We need the upper half of a toy robot's torso, 100,000 a year. Datum, in mm: x from the centre plane, y rearward from 44.6 behind the front axle, z from the ground.

- Lower half: joint at z 12.5; 22 wide from y −36.9 to −21.5, then narrowing to 13.6 wide until −4.6. Five 2 x 6 tapping screws come up through it: one at x 0, y −11, through a floor at z 9.6; two at x ±7.8, y −25, under spigot holes 3.8 wide and 0.8 deep; two at x ±8.7, y −39.4, through ears with their tops at z 8.
- Two shoulder bars: 2.7 wide, tops at z 15.3, 1.95 either side of y −32. They pull out 11 and must click at both ends; each has a 45° notch 2.25 out.
- Pelvis frame: 9 wide, 5.6 thick, pulls back 13. Its 4.7 wide slot needs a stop at y −11.
- Head and cabin link: eyes 2.8 wide, radius 2.3 but for one square corner each, on 2 x 8 coiled pins at y −41.5, z 15.5 and y −7, z 21.3. Each swings 90° between stops, the link from 9° above level.
- Nose arms, 11.15 to 13.25 out, push up at z 10.5 near y −39.5 with 50 N each.

Guides, two forks, stops and two springs in one piece call for injection moulding, and the springs call for a tough plastic: ABS. The core forms the channels from below, and side pins form the fork holes.

Each bar gets a leaf in the roof of its channel, 13 mm from root to bump and 1.55 mm thick. It lifts 0.85 mm as the bar passes: 3 × 2200 × 0.85 × 1.55 / (2 × 13²) = 26 MPa. Fillets at the roots and round slot ends keep that from rising.

A 4.5 mm post stands in the pelvis slot and stops it both ways, and also takes a screw. The floors of the two forks lie 0.05 mm from the eyes and stop head and link: the eye's square corner meets the floor one way, and the flat side the other. No further stop is needed.

The nose arms meet two horns whose faces lie at z 10.55. Each horn stands beside a screw boss, so the 50 N goes straight into the joint with the lower half.

CAD program (build123d, mm):

```python
"""Torso front."""

import math
from functools import cache
from build123d import *

WALL = 1.4
DRAFT, CORE_DRAFT = 1.0, 0.6
PLAY = 0.15  # beside a knuckle
LEAD_IN = 0.3  # on pegs, spigots and ribs
PIN_D = 2.0
PIN_LEAD = 0.4
PIN_STOP = 1.3
HINGE_PIN_L = 8.0
SCREW_L = 6.0
SCREW_PILOT = 1.6
BOSS_D = 4.4
WHEEL_D = 19.6
AXLE_Z = WHEEL_D / 2
LIMB_Z = 12.5
SHOULDER = (14.0, -32.0, LIMB_Z)
NECK = (-41.5, 15.5)
LINK_FOOT = (-7.0, 21.3)
LINK_LOWEST = 9.0
SHOULDER_PULL = 11.0
EYE_R, KNUCKLE_HALF, FORK_HALF = 2.3, 1.4, 4.4  # neck, link, cabin and nose hinges
EAR_Z = (AXLE_Z - WALL / 2, AXLE_Z + WALL / 2)
TORSO = [(11, -36.9, 1), (11, -21.5, 1), (6.8, -18.5, 1), (6.8, -4.6, 1)]
TORSO_T, BAR_T, SLIDE_PLAY = 5.3, 2.8, 0.1  # half thicknesses, and the play on each side
BUMP_H, BUMP_TOP, LEAF_SLOT = 0.95, 0.3, 0.9  # each slide clicks in at both ends on the bump of a leaf in the torso
LEAF_FILLET = 0.9
BAR_RELIEF = 2.0
BAR_RAMPS = (45, 45)
TORSO_SCREWS, SPIGOT = [(7.8, -25.0), (-7.8, -25.0)], (3.6, 0.8)
WAIST_POST = (0, -11.0)
FRAME_HALF = 4.5
FRONT_SCREW, FRONT_EAR_Z, FRONT_BOSS_TOP = (8.7, -39.4), (6.0, 8.0), 13.4  # two screws ahead of the shoulders tie the halves where the front wheels' load comes in
BAR_W = 2.7
BAR_TAIL = -7.7
LANE_RIB = (1.0, 0.9)  # width and height of the ribs on floor and roof that give each bar a lane of its own; the cranks pass between them
LANE = LANE_RIB[0] / 2 + SLIDE_PLAY + BAR_W / 2  # the middle of a lane, from the shoulder line
BUMP_REACH = BUMP_TOP / 2 + BUMP_H - SLIDE_PLAY + 0.05  # from its crest to the end of a slide that is pulled out
BAR_BUMP = BAR_TAIL + SHOULDER_PULL - BUMP_REACH
LEAF_EDGE = FRAME_HALF + SLIDE_PLAY - LEAF_SLOT  # the slots lie within the pelvis's channel
BAR_LEAF = (LEAF_SLOT / 2, LEAF_EDGE, 13.0, 1.55)
NOSE_HORN = (9, 12.8, -41.3, -37.6, 0.5)  # stops the nose, and carries the load of the front wheels
FRONT_GUSSET = [(-39.2, LIMB_Z), (-36.2, LIMB_Z), (-36.2, 17.2), (-36.9, 17.2), (-39.2, FRONT_BOSS_TOP - 0.1)]
LINK_TOWER = (-11.3, -4.7)
XY, YZ = Plane.XY, Plane.YZ
XZ = Plane((0, 0, 0), (1, 0, 0), (0, -1, 0))  # its offsets run toward the nose


def both(half):
    """A half outline (x, ...) with its mirror image."""
    return [*half, *((-p[0], *p[1:]) for p in reversed(half) if p[0])]


def rect(u0, u1, v0, v1, r=0):
    return [(u0, v0, r), (u1, v0, r), (u1, v1, r), (u0, v1, r)]


def inset(points, by):
    """The outline with each side moved inward; by is one distance or one for each side. Corner radii follow."""
    n = len(points)
    by = by if isinstance(by, (list, tuple)) else [by] * n
    ps = [Vector(*p[:2]) for p in points]
    turn = math.copysign(1, sum(a.cross(b).Z for a, b in zip(ps, ps[1:] + ps[:1])))
    normals = [Vector(0, 0, turn).cross(b - a).normalized() for a, b in zip(ps, ps[1:] + ps[:1])]
    out = []
    for k, p in enumerate(ps):
        a, b, det = normals[k - 1], normals[k], normals[k - 1].cross(normals[k]).Z
        q = p + (b * by[k] if abs(det) < 1e-6 else Vector(by[k - 1] * b.Y - by[k] * a.Y, by[k] * a.X - by[k - 1] * b.X) / det)
        r = points[k][2] if len(points[k]) > 2 else 0
        out.append((q.X, q.Y, max(r - by[k] * math.copysign(1, det * turn), 0.05) if r else 0))
    return out


def outline(corners, radii=None, blends=None):
    """A closed wire whose corners are rounded by radii, or blended over a length each way."""
    edges, ends, n = [], [], len(corners)
    for k, p in enumerate(corners):
        a, b = corners[k - 1] - p, corners[(k + 1) % n] - p
        u, v, half = a.normalized(), b.normalized(), math.radians(a.get_angle(b)) / 2
        if radii and radii[k]:
            back = radii[k] / math.tan(half)
            crown = p + (u + v).normalized() * (radii[k] / math.sin(half) - radii[k])
            ends.append((p + u * back, p + v * back, Edge.make_three_point_arc(p + u * back, crown, p + v * back)))
        elif blends and blends[k]:
            start, end = p + u * min(blends[k], 0.48 * a.length), p + v * min(blends[k], 0.48 * b.length)
            ends.append((start, end, Edge.make_bezier(start, p, end)))
        else:
            ends.append((p, p, None))
    for (_, end, corner), (start, _, _) in zip(ends, ends[1:] + ends[:1]):
        edges += [corner] * (corner is not None) + ([Edge.make_line(end, start)] if (start - end).length > 1e-5 else [])
    return Wire(edges)


def flat(plane, points, at=0):
    """The outline (u, v, radius) as a wire on that plane."""
    return outline([plane.from_local_coords((*p[:2], at)) for p in points], [p[2] if len(p) > 2 else 0 for p in points])


def prism(plane, points, start, end, draft=DRAFT):
    """The outline drawn from start to end along the plane's normal, narrowing by the draft."""
    if not draft:
        return Solid.extrude(Face(flat(plane, points, start)), plane.z_dir * (end - start))
    return Solid.make_loft([flat(plane, points, start), flat(plane, inset(points, abs(end - start) * math.tan(math.radians(draft))), end)], ruled=True)


def parted(plane, points, low, parting, high, draft=DRAFT):
    """The outline drawn both ways from the mould's parting, with draft."""
    slope = math.tan(math.radians(draft))
    return Solid.make_loft([flat(plane, inset(points, abs(at - parting) * slope), at) for at in (low, parting, high)], ruled=True)


def rod(plane, at, d, start, end, draft=DRAFT):
    """A boss or a core pin of diameter d at start, narrowing to its end."""
    base = Plane(plane.from_local_coords((*at, start)), x_dir=plane.x_dir, z_dir=plane.z_dir * math.copysign(1, end - start))
    long = abs(end - start)
    return Solid.make_cone(d / 2, d / 2 - long * math.tan(math.radians(draft)), long, base) if draft else Solid.make_cylinder(d / 2, long, base)


def pair(solid):
    return [solid, solid.mirror(YZ)]


def stepped_hole(at, mouth, tip, steps):
    """A hole along x that runs from its mouth toward tip; steps are (depth, diameter)."""
    way, section = math.copysign(1, tip - mouth), [(steps[0][0], 0), *((s, d / 2) for s, d in steps), (steps[-1][0], 0)]
    return Solid.revolve(Face(outline([Vector(mouth + way * s, at[0] + r, at[1]) for s, r in section])), 360, Axis((0, *at), (1, 0, 0)))


def pin_hole(at, mouth, tip, end=None, d=PIN_D):
    """A hole along x for a hinge pin, with a lead-in. With an end, it runs on so far beyond a shoulder that the pin's tip is driven against."""
    deep, slope = abs(tip - mouth), math.tan(math.radians(CORE_DRAFT))
    beyond = [] if end is None else [(deep, PIN_STOP), (abs(end - mouth), PIN_STOP - 2 * slope * abs(end - tip))]
    return stepped_hole(at, mouth, tip, [(-0.1, d + 2 * PIN_LEAD + 0.2), (PIN_LEAD, d), (deep, d), *beyond])


def fork_hole(at):
    """Through both cheeks of a fork on the centre line; the pin comes from the left."""
    return pin_hole(at, FORK_HALF, FORK_HALF - HINGE_PIN_L, -FORK_HALF - 0.1)


def torso_channels(way):
    """The guides of the shoulder bars and of the pelvis in the half above (1) or below (-1) the limbs' plane."""
    with BuildPart() as p:
        with BuildSketch(Plane.XY.offset(LIMB_Z)):
            with Locations((0, SHOULDER[1])):
                Rectangle(30, 2 * LANE + BAR_W + 2 * SLIDE_PLAY)
                Rectangle(2 * (FRAME_HALF + SLIDE_PLAY), TORSO[-1][1] - SHOULDER[1], align=(Align.CENTER, Align.MIN))
        extrude(amount=way * (BAR_T + SLIDE_PLAY))
    return p.part


def lane_rib(way, half, high):
    """The rib between the shoulder bars, on the roof (1) or the floor (-1) of their channel."""
    foot, wide = LIMB_Z + way * (BAR_T + SLIDE_PLAY), LANE_RIB[0] / 2
    section = [(-wide, 0), (-wide, high, 0.2), (wide, high, 0.2), (wide, 0)]
    return prism(YZ, [(SHOULDER[1] + y, foot - way * z, *r) for y, z, *r in section], -half, half, 0)


def torso_half(way):
    with BuildPart() as p:
        add(prism(XY, both(TORSO), LIMB_Z, LIMB_Z + way * TORSO_T))
        fillet(p.faces().sort_by(Axis.Z)[-1 if way > 0 else 0].edges(), 0.5)
        add(torso_channels(way), mode=Mode.SUBTRACT)
        add(lane_rib(way, TORSO[0][0] - 0.1, LANE_RIB[1]))
    return p.part


def bump(at, face, way, ramps, grow=0.0):
    """The section of a detent's bump, which rises along way from the face of its guide; grown, that of the notch which takes it."""
    half, high = BUMP_TOP / 2 + grow, BUMP_H + grow
    before, behind = (high / math.tan(math.radians(angle)) for angle in ramps)
    return [(at - half - before, face), (at - half, face + way * high), (at + half, face + way * high), (at + half + behind, face)]


def bar_leaf(s):
    """The plan (x from, x to, tip, root) of the leaf over the left (1) or right (-1) shoulder bar."""
    inner, outer, long, _ = BAR_LEAF
    middle = SHOULDER[1] - s * LANE + 0.3
    return (*sorted((s * inner, s * outer)), middle - 0.9, middle + long)


def leaf_root(x0, x1, root, way, face, thick, back, relief):
    """What is cut away beyond a leaf's root, which lies toward way along y: the fillet under its back, and the round ends of its two slots."""
    up, ends = math.copysign(1, back - face), sorted((root - way * 2, root + way * relief))
    blend = rect(*sorted((root - way * 2, root + way * LEAF_FILLET)), *sorted((face + up * thick, back + up * 2)), LEAF_FILLET)
    return [prism(YZ, blend, x0, x1, 0), *(prism(XY, rect(x, x + LEAF_SLOT, *ends, LEAF_SLOT / 2), face, back, 0) for x in (x0 - LEAF_SLOT, x1))]


def front_boss():
    """It hangs from the chest down to an ear of the back half, and carries the horn that stops the nose."""
    (x, y), r = FRONT_SCREW, BOSS_D / 2
    with BuildPart() as p:
        add(parted(XY, [(x - r, y - r, 1.5), (x + r, y - r, 0.5), (x + r, y + r, 0.5), (x - r, y + r, 0.5)], FRONT_EAR_Z[1], LIMB_Z, FRONT_BOSS_TOP))
        add(parted(XY, rect(*NOSE_HORN), EAR_Z[1] + 0.05, LIMB_Z, FRONT_BOSS_TOP))
        add(prism(YZ, FRONT_GUSSET, 5, 12, 0) & prism(XY, rect(x - r + 0.2, x + r - 0.3, -41, -36), LIMB_Z, 18))
        add(rod(XY, FRONT_SCREW, SCREW_PILOT + 0.05, FRONT_EAR_Z[1], FRONT_EAR_Z[0] + SCREW_L + 0.5, CORE_DRAFT), mode=Mode.SUBTRACT)
    return p.part


@cache
def make_torso_front():
    (ny, nz), (ly, lz), top, gap = NECK, LINK_FOOT, LIMB_Z + TORSO_T, KNUCKLE_HALF + PLAY
    lean, floor = math.tan(math.radians(LINK_LOWEST)), ly - (EYE_R + 0.05) / math.cos(math.radians(LINK_LOWEST))
    post_end, roof = LIMB_Z - BAR_T - SLIDE_PLAY, LIMB_Z + BAR_T + SLIDE_PLAY
    leaves = {s: bar_leaf(s) for s in (1, -1)}
    with BuildPart() as p:
        add(torso_half(1))
        # a leaf with a bump over each shoulder bar
        add([prism(XY, rect(x0 - LEAF_SLOT, x1 + LEAF_SLOT, tip - LEAF_SLOT, root), roof, top, 0) for x0, x1, tip, root in leaves.values()], mode=Mode.SUBTRACT)
        add(lane_rib(1, BAR_LEAF[1] + LEAF_SLOT, LANE_RIB[1]), mode=Mode.SUBTRACT)
        add([prism(XY, rect(*plan), roof, roof + BAR_LEAF[3], 0) for plan in leaves.values()])
        add([cut for x0, x1, _, root in leaves.values() for cut in leaf_root(x0, x1, root, 1, roof, BAR_LEAF[3], top, BAR_RELIEF)], mode=Mode.SUBTRACT)
        add([prism(XZ, bump(s * BAR_BUMP, roof, -1, BAR_RAMPS[::s]), -tip, -tip - 1.8, 0) for s, (_, _, tip, _) in leaves.items()])
        # neck fork; the floor of its slot stops the head both ways
        add(prism(YZ, [(TORSO[0][1] + 1.2, nz - EYE_R), (TORSO[0][1] + 1.2, top), (ny - EYE_R, top, EYE_R), (ny - EYE_R, nz - EYE_R, EYE_R)], -FORK_HALF, FORK_HALF, 0))
        add(prism(XY, rect(-gap, gap, ny - 3, ny + EYE_R + 0.05), 10, 20, 0), mode=Mode.SUBTRACT)
        # tower for the cabin link, whose slanted floor stops the link both ways
        tower = prism(YZ, [(LINK_TOWER[0], top - 0.6), (LINK_TOWER[1], top - 0.6), (LINK_TOWER[1], lz + EYE_R, EYE_R), (LINK_TOWER[0], lz + EYE_R, 1)], -5, 5, 0)
        add(tower & prism(XY, rect(-FORK_HALF - 0.05, FORK_HALF + 0.05, *LINK_TOWER), top - 0.6, 25, CORE_DRAFT))
        add(prism(XY, rect(-gap + 0.04, gap - 0.04, -12, 0), top, 25, -CORE_DRAFT) & prism(YZ, [(floor + (lz - top) * lean, top), (0, top), (0, 25), (floor + (lz - 25) * lean, 25)], -3, 3, 0), mode=Mode.SUBTRACT)
        add([fork_hole(NECK), fork_hole(LINK_FOOT)], mode=Mode.SUBTRACT)
        add(rod(XY, WAIST_POST, BOSS_D + 0.1, top - 2, post_end))
        add([rod(XY, at, SPIGOT[0], LIMB_Z, LIMB_Z - SPIGOT[1], 0) for at in TORSO_SCREWS])
        chamfer(p.edges().filter_by_position(Axis.Z, post_end - 0.01, LIMB_Z - SPIGOT[1] + 0.01).filter_by(lambda e: e.bounding_box().size.Z < 0.01), LEAD_IN)
        add([rod(XY, at, SCREW_PILOT + 0.05, z, 16.9, CORE_DRAFT) for at, z in [(WAIST_POST, post_end), *((at, LIMB_Z - SPIGOT[1]) for at in TORSO_SCREWS)]], mode=Mode.SUBTRACT)
        add(pair(front_boss()))
    return p.part


result = make_torso_front()
```
